Samples with magnetic beads stand just above a disc magnet, 6 mm across and 3 mm thick, that helps to float a microplate holder. This part sits behind the magnet and keeps its field out of the wells: 15 mT at most, the nearest well centre being 7.7 mm to the side.

Take the magnet's lower face as zero; its back is at 3 mm. A second magnet below repels it, and that lift, about 1.9 N at rest, must not drop below 1.7 N. At full stroke the push on the magnet's back reaches 9 N. The aluminium around it has a pocket 8.1 mm in diameter, with its floor at 4.5 mm. Some damp and ethanol may get in. The aluminium is closed behind this part, and the fitter bonds the magnet in last, by hand. Four go into each holder, 1,600 a year.

The part must carry flux and resist damp, which points to a ferritic stainless steel: 430. It is faced, drilled, bored and parted from 8 mm bright bar, then tumbled and passivated. The bar's own surface is the outside, so nothing is turned there.

A 1.5 mm floor lies behind the magnet and takes the 9 N push. The wall is 0.9 mm thick and reaches only 1.5 mm down, half the magnet's thickness. It turns the flux back down, while a deeper cup would short more of it and take lift away. The estimate is 5 mT in the nearest wells at rest and 10 mT at full stroke, to be measured on the first units.

The bore is 6.2 mm, which leaves 0.1 mm all round for epoxy. A 2 mm hole through the floor lets air and glue through while the cup is pushed home, and then takes surplus glue from behind the magnet.

CAD program (CadQuery, mm):

```python
"""Shield cup. Ferritic cup behind an upper magnet: it turns the flux back down, and leaves 5 mT at most in the wells at rest.
Drawn upside down: z = 0 is its back, which sits 4.5 mm above the magnet's lower face, and the mouth at z = 3 faces down in use."""

import cadquery as cq

MAGNET_D = 6
POCKET_D = MAGNET_D + 0.2
CUP_D, CUP_H, CUP_FLOOR, CUP_VENT_D = 8, 3, 1.5, 2  # a deeper cup would take lift from the magnet

result = (
    cq.Workplane("XY")
    .circle(CUP_D / 2)
    .extrude(CUP_H)
    .faces(">Z")
    .workplane()
    .cboreHole(CUP_VENT_D, POCKET_D, CUP_H - CUP_FLOOR)
)
```
